Sideways knocks against walls and ground should not reach the motors of a small quadcopter, and this part takes them. It fits from below round the end of a flat arm 5 mm thick, whose pad is 21.6 mm across and reaches 26.5 mm beyond the motor axis. The motor sits on the arm's upper face, and its four screws come up from below at 45° to the arm, M2 on a 12 mm circle or M3 on 16 to 19 mm, with heads up to 5.7 mm across. It must stay on by itself before the motor is fitted, and the motor must stay tight even if this part creeps. Cars reach 60 °C in storage; 1,200 are needed a year.

A shallow cup answers both demands: its wall surrounds the pad and its floor lies under the arm. It is printed in PETG, which softens near 80 °C, standing on its floor without supports.

The floor is 2 mm thick and the wall is 2 mm at the tip. The cup is 6.6 mm high, so its rim ends 0.4 mm below the arm's upper face and can't lift the motor; an obstacle above that height can still strike the motor. The wall clears the pad by 0.15 mm a side. Four narrow ribs press on it by 0.05 mm and taper away toward the rim, so the guard pushes on by thumb and stays there. Printed walls scatter by about 0.1 mm, more than that press, so the first guard from each printer must be tried on an arm, and the slicer's contour compensation set until it holds.

The two inner screw heads pass through 6.2 mm wide openings and bear on the arm itself, so creep can't loosen them. The two outer heads clamp the floor; those screws must be 2 mm longer.

The part in CadQuery (millimetres):

```python
"""Motor guard."""

import math

import cadquery as cq

EDGE = 0.4  # chamfer round the guard's underside
TIP = 0.6
BUTTON_D = 5.7
M2_HOLE, M3_HOLE = 2.2, 3.2
MOTOR = (77.0, 92.0)  # 154 x 184: 240 over the diagonal
ARM_ANGLE = 60.0
PAD_HALF = [(-14, 5.3, 6), (-7.5, 11, 2.5), (-4.5, 10.3, 3), (-1.3, 8.3, 2), (1.8, 8.3, 2), (5, 10.3, 3), (8.7, 11, 2.5),
            (11.5, 9, 3), (20, 6.6, 22), (27, 0, 1)]
ROOT_BACK = 40.7
ARM_ROOT = [(31.5, 25.5, 2), (20.2, 20.1, 2), (23, 15, 6), (30.3, 6, 2), (35, 3.5, 2), (35, 0, TIP), (39.3, 0, TIP), (39.3, 5, 2),
            (ROOT_BACK, 8.5, 2), (ROOT_BACK, 17.3, 3)]
MOTOR_BORE = 7.5
MOTOR_M2_PCD, MOTOR_M3_PCD = 12.0, (16.0, 19.0)  # 2004 motors; 2207 and 2306 motors
GUARD_FLOOR, GUARD_H, GUARD_BACK = 2.0, 6.6, -12.0
GUARD_PLAY, GUARD_GRIP = 0.15, 0.05  # a side: the wall clears the pad, and its ribs press on it
GUARD_RIBS, GUARD_RIB_W = (-10.0, 16.0), 1.2
GUARD_RAMP, GUARD_RAMP_ANGLE = 2.0, 8.0  # the ribs taper away toward the rim, so that a thumb pushes the guard on
GUARD_HEAD_ROOM = BUTTON_D + 0.5  # the two inner motor screws bear on the arm itself, the outer two on the guard's floor
GUARD_HALF = [(GUARD_BACK, 7, 0), (-13, 8.8, 0.5), (-8, 12.8, 2), (-4, 12, 4), (-1, 10.2, 2), (1.5, 10.2, 2), (4.5, 12, 4),
              (9, 12.9, 3), (12.3, 10.8, 3), (21.2, 8.3, 22), (29.8, 0, 2.5)]


def whole(half):
    """The corners of an outline that is symmetric about the x axis."""
    corners = half + [(x, -y, r) for x, y, r in reversed(half) if y]
    return [(x, y, r) for x, y, r in corners if y or r]


def outline(corners, z=0.0):
    """A closed wire through the corners (x, y, radius), at height z."""
    wire = cq.Workplane("XY", origin=(0, 0, z))
    points = [cq.Vector(x, y, 0) for x, y, _ in corners]
    for i, (_, _, r) in enumerate(corners):
        corner = points[i]
        before = (points[i - 1] - corner).normalized()
        after = (points[(i + 1) % len(points)] - corner).normalized()
        half_angle = before.getAngle(after) / 2
        start = corner + before * (r / math.tan(half_angle))
        end = corner + after * (r / math.tan(half_angle))
        wire = wire.lineTo(start.x, start.y) if i else wire.moveTo(start.x, start.y)
        if r:
            middle = corner + (before + after).normalized() * (r / math.sin(half_angle) - r)
            wire = wire.threePointArc((middle.x, middle.y), (end.x, end.y))
    return wire.close()


def grown(corners, amount, z):
    """The same outline, larger all round."""
    return outline(corners, z).offset2D(amount, "arc")


def on_arm(x, y):
    """A point of the frame's plan, as the rear right arm has it."""
    dx, dy = x - MOTOR[0], y - MOTOR[1]
    c, s = math.cos(math.radians(ARM_ANGLE)), math.sin(math.radians(ARM_ANGLE))
    return dx * c + dy * s, dy * c - dx * s


def motor_holes(depth):
    """The bore for the shaft's clip and four slots: M2 on a 12 circle, M3 on 16 to 19."""
    near, far = MOTOR_M3_PCD
    return (
        cq.Workplane("XY")
        .circle(MOTOR_BORE / 2)
        .extrude(depth)
        .union(
            cq.Workplane("XY")
            .polarArray((near + far) / 4, 45, 360, 4)
            .slot2D((far - near) / 2 + M3_HOLE, M3_HOLE)
            .extrude(depth)
        )
        .union(
            cq.Workplane("XY")
            .polarArray((MOTOR_M2_PCD + near) / 4, 45, 360, 4)
            .slot2D((near - MOTOR_M2_PCD) / 2 + M2_HOLE, M2_HOLE)
            .extrude(depth)
        )
    )


ARM_OUTLINE = [*[(*on_arm(x, y), r) for x, y, r in reversed(ARM_ROOT)], *whole(PAD_HALF)]

guard = outline(whole(GUARD_HALF)).extrude(GUARD_H).faces("<Z").edges().chamfer(EDGE)

# the pocket for the arm, with the ribs left standing in its wall
ribs = (
    cq.Workplane("XY", origin=(0, 0, GUARD_FLOOR))
    .pushPoints([(x, 0) for x in GUARD_RIBS])
    .rect(GUARD_RIB_W, guard.val().BoundingBox().ylen)
    .extrude(GUARD_H)
)
pocket = grown(ARM_OUTLINE, GUARD_PLAY, GUARD_FLOOR).extrude(GUARD_H).cut(ribs)
guard = guard.cut(pocket).cut(grown(ARM_OUTLINE, -GUARD_GRIP, GUARD_FLOOR).extrude(GUARD_H))

ramp = grown(ARM_OUTLINE, -GUARD_GRIP, GUARD_H - GUARD_RAMP).extrude(GUARD_RAMP, taper=-GUARD_RAMP_ANGLE)
guard = guard.cut(ramp)

# the floor's holes, with room for the heads of the two inner screws
head_room = (
    cq.Workplane("XY")
    .polarArray((MOTOR_M2_PCD + MOTOR_M3_PCD[1]) / 4, 135, 90, 2)
    .slot2D((MOTOR_M3_PCD[1] - MOTOR_M2_PCD) / 2 + GUARD_HEAD_ROOM, GUARD_HEAD_ROOM)
    .extrude(GUARD_FLOOR)
)
guard = guard.cut(motor_holes(GUARD_FLOOR).union(head_room))

result = guard
```
